- Turns on a still axle and carries an end wheel of a track unit, at up to 172 rpm, in an oil bath. 800 a year.
- Datum: distance outward from the belt's middle plane.
- Bearings: taper rollers, 140 mm outside, at 147 to 175 and 184 to 230 mm.
- Seal: 150 mm outside, 15 wide, inner end at 131 mm. A fixed shroud of 176 mm bore laps over the hub as far as 141 mm.
- Wheel: seat at 212 mm, 244 mm pilot bore, 16 mm disc, ten M20 on 300 mm. It comes off without opening the bearings.
- Cap: eight M8 on 218 mm, with a 3 mm O-ring of 170 mm bore.
- With the wheel off, 40 mm pins must slide out past the hub, 148 and 181 mm from its axis.
- Load: 110 kN at 222 mm.
- The shop's lathe swings 300 mm.

The wheel's bolts call for a flange of 348 mm, too large for the lathe, so the hub is sand cast in ductile iron and milled. Both cup seats are ground in one holding, since misalignment would eat the bearings.

Inside, a rib of 124 mm bore separates the two cups and gives each its shoulder. At the seal the barrel is 174 mm outside and cylindrical, which leaves 1 mm to the shroud. Beyond that it steps out to 182 mm and thickens with the casting's draft.

The wheel is centred on a 243.9 mm pilot and bolted into the flange. At 25 mm the flange gives M20 threads a length of 1.25 diameters, so no nuts are needed behind. Bearings, seal and cap all stay on the hub when the wheel leaves.

For the pins, a notch 46 mm wide is cast into the flange between two bolts. It clears a pin by 3 mm on each side and leaves 13 mm of iron to the bolt holes.

The model, in build123d:

```python
"""Idler hub."""

import math
from build123d import *

PITCH = {8: 1.25, 10: 1.5, 12: 1.75, 16: 2, 20: 2.5}
PILOT_PLAY = 0.1
CUP_PRESS = 0.03
O_RING_DEPTH = 2.3
O_RING_WIDTH = 4
BEARING_30216 = (80, 140, 28.25, 26, 22, 14.1, 21, 16)
IDLER_SEAL = (120, 150, 15)
SEAT_W = 212
HUB_FLANGE = 25
HUB_END_W = 131
SHROUD_GAP = 1
SHROUD_LAP = 10
IDLER_PILOT = 244
IDLER_PCD = 300
IDLER_BOLTS = 10
IDLER_FLANGE_D = 348
NOTCH, NOTCH_R = 46, 148  # in the hub's flange, to draw the tension arm's pins through
IDLER_CONE_W, IDLER_CUP_W, IDLER_NOSE_W, IDLER_RIB_D, IDLER_BARREL_D = 147, 184, 226, 124, 174
IDLER_RING_D = 170
IDLER_CAP_PCD, IDLER_CAP_SCREWS = 218, 8
CAP_SCREW_THREAD = (8, 16)


def outline(corners):
    """A face through corners, each sharp, rounded or chamfered."""
    points, cuts = [Vector(*c[:2]) for c in corners], []
    for k, (corner, here) in enumerate(zip(corners, points)):
        back, on = (points[k - 1] - here).normalized(), (points[(k + 1) % len(points)] - here).normalized()
        size, half = corner[2] if len(corner) > 2 else 0, math.radians(back.get_angle(on)) / 2
        reach = size / math.tan(half) if size > 0 else -size
        crown = here + (back + on).normalized() * (size / math.sin(half) - size) if size > 0 else None
        cuts.append((here + back * reach, crown, here + on * reach))
    with BuildSketch() as sketch:
        with BuildLine():
            for (start, crown, end), following in zip(cuts, cuts[1:] + cuts[:1]):
                if crown is not None:
                    ThreePointArc(start, crown, end)
                elif start != end:
                    Line(start, end)
                if (following[0] - end).length > 1e-6:
                    Line(end, following[0])
        make_face()
    face = sketch.face()
    return face if face.normal_at().Z > 0 else -face


def section(corners):
    """The half section (radius, z) of a round piece."""
    return Plane.XZ * outline(corners)


def ring(bore, outside, z0, z1, edge=1):
    return section([(bore / 2, z0, -edge if bore else 0), (outside / 2, z0, -edge), (outside / 2, z1, -edge), (bore / 2, z1, -edge if bore else 0)])


def circle_of(count, diameter, start=90):
    """Places on a bolt circle."""
    return [(diameter / 2 * math.cos(a), diameter / 2 * math.sin(a)) for a in (math.radians(start + 360 * k / count) for k in range(count))]


def drilled(d, depth, thread=0, thread_depth=0):
    """A blind hole down from z = 0, with its drill point and its thread."""
    mouth = [(thread / 2, 0), (thread / 2, -thread_depth), (d / 2, -thread_depth)] if thread else [(d / 2, 0)]
    with BuildPart() as hole:
        revolve(section([(0, 0), *mouth, (d / 2, -depth), (0, -depth - 0.3 * d)]), Axis.Z)
    return hole.part


def tapped(d, depth):
    return drilled(round(d - PITCH[d] + 0.01, 1), depth + 3 * PITCH[d], d, depth)


IDLER_HOLES = circle_of(IDLER_BOLTS, IDLER_PCD)
IDLER_CAP_HOLES = circle_of(IDLER_CAP_SCREWS, IDLER_CAP_PCD)


def hub_bore(bearing, seal, cone_w, cup_w, rib_d, nose_w):
    """Two cup seats with a rib between, and the seal's seat, from the nose to the inner end."""
    seat, inner, shoulder = (bearing[1] - CUP_PRESS) / 2, cone_w + bearing[2], HUB_END_W + seal[2]
    return [(seat, nose_w, -1), (seat, cup_w), (rib_d / 2, cup_w), (rib_d / 2, inner), (seat, inner), (seat, shoulder, -1),
            (seal[1] / 2, shoulder), (seal[1] / 2, HUB_END_W, -1)]


IDLER_GROOVE = (IDLER_RING_D - 1, IDLER_RING_D - 1 + 2 * O_RING_WIDTH)
IDLER_LAND_W = HUB_END_W + SHROUD_LAP + SHROUD_GAP
IDLER_HUB_BACK = [(IDLER_BARREL_D / 2 + 4, IDLER_LAND_W), (IDLER_BARREL_D / 2 + 6, SEAT_W - HUB_FLANGE, 12), (IDLER_FLANGE_D / 2 - 1, SEAT_W - HUB_FLANGE, 3)]


def hub_notch():
    """It lies between two bolts."""
    with BuildPart() as notch:
        with BuildSketch(Plane.XY.offset(SEAT_W)):
            SlotCenterPoint((IDLER_FLANGE_D / 2, 0), (NOTCH_R, 0), NOTCH)
        extrude(amount=-HUB_FLANGE - 1)
        draft(notch.faces().filter_by(Plane.XY, reverse=True), Plane.XY.offset(SEAT_W), 1.5)
    return notch.part


pilot = (IDLER_PILOT - PILOT_PLAY) / 2
with BuildPart() as hub:
    revolve(section([*hub_bore(BEARING_30216, IDLER_SEAL, IDLER_CONE_W, IDLER_CUP_W, IDLER_RIB_D, IDLER_NOSE_W),
                     (IDLER_BARREL_D / 2, HUB_END_W, -1), (IDLER_BARREL_D / 2, IDLER_LAND_W), *IDLER_HUB_BACK,
                     (IDLER_FLANGE_D / 2, SEAT_W), (pilot, SEAT_W), (pilot, IDLER_NOSE_W, -1)]), Axis.Z)
    revolve(ring(*IDLER_GROOVE, IDLER_NOSE_W - O_RING_DEPTH, IDLER_NOSE_W, 0), Axis.Z, mode=Mode.SUBTRACT)
    add(hub_notch(), mode=Mode.SUBTRACT)
    with Locations(*IDLER_HOLES):
        Hole(20 / 2)
    with Locations(*[(x, y, IDLER_NOSE_W) for x, y in IDLER_CAP_HOLES]):
        add(tapped(*CAP_SCREW_THREAD), mode=Mode.SUBTRACT)

result = hub.part
```
